- Job: hold a 32 kg battery down, and stop it from sliding fore and aft, in a mobile cleaning robot.
- Datum: centre of the battery's underside; x along the machine, y across.
- Battery: 260 (x) × 320 (y) × 230 mm high, with its edges rounded to 5 mm. A tray holds it sideways.
- Fixing: four M6 screws at x = ±158, y = ±60, through the tray into the chassis.
- Keep clear: terminals on top at (-105, ±125), 20 mm across; plugs on the front face at y = 105; a 38 mm hose beside the rear face at (151, -120).
- Two stick-on cable mounts, 19 mm square, need a flat top at (-60, ±65).
- Load: emergency stops at 1.8 m/s², and jolts over 15 mm sills.
- Damp air, and it is lowered in from above.
- 500 a year.

A wide hat of 2 mm mild steel does the whole job in one piece: cut, folded four times and powder coated. An emergency stop pushes with only 32 × 1.8 = 58 N, so the thickness is set by stiffness in handling and over sills.

The strap is 170 mm wide. It ends at y = ±85, which leaves 30 mm to the terminals, 16 mm to the hose, and the plugs free. The cable mounts fit on its flat top.

The top lies on the battery at 230 mm. 5 mm below it, where the rounded edges end, the legs stand 0.75 mm off the battery's ends, so it can't slide. Toward the feet they open to 12 mm a side, and the strap drops over the battery without catching. The feet reach out to x = ±168 and have 7 mm holes for the M6 screws, a little play for a part with four folds.

The model, in build123d:

```python
"""Battery strap."""

import math
from build123d import *

SIDES = (-1, 1)
Y = Vector(0, 1, 0)
Z = Vector(0, 0, 1)


def rounded(corners, inset=0):
    """A face through corners (u, v) or (u, v, radius), its outline moved inward by inset."""
    points = [Vector(c[0], c[1]) for c in corners]
    hand = math.copysign(1, sum(a.cross(b).Z for a, b in zip(points, points[1:] + points[:1])))
    turns = []
    for k, point in enumerate(points):
        before, after = (point - points[k - 1]).normalized(), (points[(k + 1) % len(points)] - point).normalized()
        angle = math.atan2(before.cross(after).Z, before.dot(after))
        point += Z.cross(before + after).normalized() * (hand * inset / math.cos(angle / 2))
        radius = corners[k][2] - math.copysign(1, angle * hand) * inset if len(corners[k]) > 2 and corners[k][2] else 0
        if radius > 0:
            leg = radius * math.tan(abs(angle) / 2)
            turns.append([point - before * leg, point + (after - before).normalized() * (radius / math.cos(angle / 2) - radius), point + after * leg])
        else:
            turns.append([point])
    edges = []
    for turn, following in zip(turns, turns[1:] + turns[:1]):
        if len(turn) == 3:
            edges.append(Edge.make_three_point_arc(*turn))
        if (following[0] - turn[-1]).length > 1e-6:
            edges.append(Edge.make_line(turn[-1], following[0]))
    return Face(Wire(edges))


def side_plane(y):
    """Sketch plane with u = x and v = z; its normal is -y."""
    return Plane.XZ.offset(-y)


def grid(span_x, span_y):
    return [Pos(u * span_x / 2, v * span_y / 2) for u in SIDES for v in SIDES]


def bent(points, thick, radius=None):
    """The section of a bent sheet: points run along one face, and the metal lies to their left."""
    radius, line = radius or thick, [Vector(*p) for p in points]
    runs = [(b - a).normalized() for a, b in zip(line, line[1:])]
    near, far = [], []
    for point, before, after in zip(line, runs[:1] + runs, runs + runs[-1:]):
        angle = math.atan2(before.cross(after).Z, before.dot(after))
        other = point + Z.cross(before + after).normalized() * (thick / math.cos(angle / 2))
        radii = (0, 0) if abs(angle) < 1e-6 else (radius + thick, radius) if angle > 0 else (radius, radius + thick)
        near.append((point.X, point.Y, radii[0]))
        far.append((other.X, other.Y, radii[1]))
    return rounded(near + far[::-1])


def holes(places, diameter, depth=12):
    with Locations(*places):
        Cylinder(diameter / 2, 2 * depth, mode=Mode.SUBTRACT)


def across(face, y0, y1, mode=Mode.ADD):
    """A side view (x, z) carried from y0 to y1."""
    extrude(side_plane(y0) * face, y1 - y0, dir=Y, mode=mode)


BATTERY, TRAY_THICK = (260, 320, 230), 2
TRAY_HOLES = grid(BATTERY[0] + 56, 120)

half = [(BATTERY[0] / 2 + 38, 0), (BATTERY[0] / 2 + 12, 0), (BATTERY[0] / 2 + 0.5, BATTERY[2])]
with BuildPart() as strap:
    across(bent([(-x, z) for x, z in half] + half[::-1], TRAY_THICK), -85, 85)
    holes(TRAY_HOLES, 7)

result = strap.part
```
